- Fixed axle for a wire brush that clears chips from a saw band. The band turns the brush.
- Datum: the front face of a 3 mm steel bracket with an 11 mm hole.
- Brush: 90 mm in diameter, 220 g, with a 16 mm bore. Its hub is 26 mm long and must turn freely without wandering along the pin.
- Behind the bracket there is room for an M10 lock nut, 11.4 mm high, whose nylon ring needs full thread.
- The brush wears out, so it must come off with common hand tools, worked from front and back.
- Speed: up to about 320 rpm, at a band speed of 90 m/min.
- Constant coolant and fine chips.
- 200 a year.

One turned piece serves as axle, end stop and screw. The journal is 15.95 mm in diameter and 26.4 mm long, so the 26 mm hub has 0.4 mm of end play, and 0.05 mm in its bore. A head 22 mm in diameter keeps the brush on.

At the back the journal's shoulder bears on the bracket around the 11 mm hole. The nut therefore clamps the bracket, not the brush. Within the bracket's thickness the pin is relieved to 7.7 mm, so the thread has a clean end. The M10 thread then runs 14 mm, and the lock nut's 11.4 mm is filled.

A 6 mm hexagon socket in the head holds the pin while the nut is turned. C45 bar is turned and threaded, the socket is broached, and the pin is blackened.

The part in build123d (millimetres):

```python
"""Brush pin."""

import math
from build123d import *

RIGHT = (1, 0, 0)
BACK = (0, 1, 0)
UP = (0, 0, 1)
CUT = Mode.SUBTRACT
RUN = 0.05
BRUSH_W = 16


def circle(d, count, z, start=0):
    """Points on a bolt circle about Z."""
    turns = [math.radians(start + 360 * k / count) for k in range(count)]
    return [(d / 2 * math.cos(t), d / 2 * math.sin(t), z) for t in turns]


def outline(points, plane=Plane.XY):
    """A closed sketch through (u, v) or (u, v, corner radius)."""
    with BuildSketch(plane) as sketch:
        Polygon(*[p[:2] for p in points], align=None)
        for u, v, radius in (p for p in points if len(p) == 3):
            fillet(sketch.vertices().sort_by_distance((u, v, 0))[0], radius)
    return sketch.sketch


def prism(points, axis, span, mode=Mode.ADD):
    """Extrudes an outline along X (y, z), Y (x, z) or Z (x, y)."""
    plane, way = {"X": (Plane.YZ, RIGHT), "Y": (Plane.XZ, BACK), "Z": (Plane.XY, UP)}[axis]
    start = min(span)
    extrude(outline(points, plane.offset(-start if axis == "Y" else start)), max(span) - start, dir=way, mode=mode)


def turned(points, mode=Mode.ADD):
    """Revolves an outline of (radius, z) about Z."""
    revolve(outline(points, Plane.XZ), Axis.Z, mode=mode)


def shaft(start, *steps, bore=0, edge=0.5):
    """Turns steps of (diameter, end) along Z, with both ends chamfered."""
    points, z = [], start
    for d, end in steps:
        points += [(d / 2, z), (d / 2, end)]
        z = end
    first, last = points[0][0], points[-1][0]
    turned([(bore / 2, start), (first - edge, start), (first, start + edge), *points[1:-1], (last, z - edge), (last - edge, z), (bore / 2, z)])


def boss(d, places, way, length, mode=Mode.ADD):
    with Locations(*[Plane(p, z_dir=way) for p in places]):
        Cylinder(d / 2, length, align=(Align.CENTER, Align.CENTER, Align.MIN), mode=mode)


def disc(d, zs, at=(0, 0), mode=Mode.ADD):
    boss(d, [(*at, min(zs))], UP, abs(zs[1] - zs[0]), mode)


def bore(d, zs, at=(0, 0)):
    disc(d, zs, at, CUT)


def hexagon(flats, zs, mode=Mode.ADD):
    prism([p[:2] for p in circle(flats / math.cos(math.pi / 6), 6, 0)], "Z", zs, mode)


with BuildPart() as piece:
    shaft(-17, (10, -3), (7.7, 0), (16 - RUN, BRUSH_W + 10.4), (22, BRUSH_W + 15), edge=1)
    bore(6, (BRUSH_W + 8, BRUSH_W + 15))
    hexagon(6, (BRUSH_W + 10, BRUSH_W + 15), CUT)

result = piece.part
```
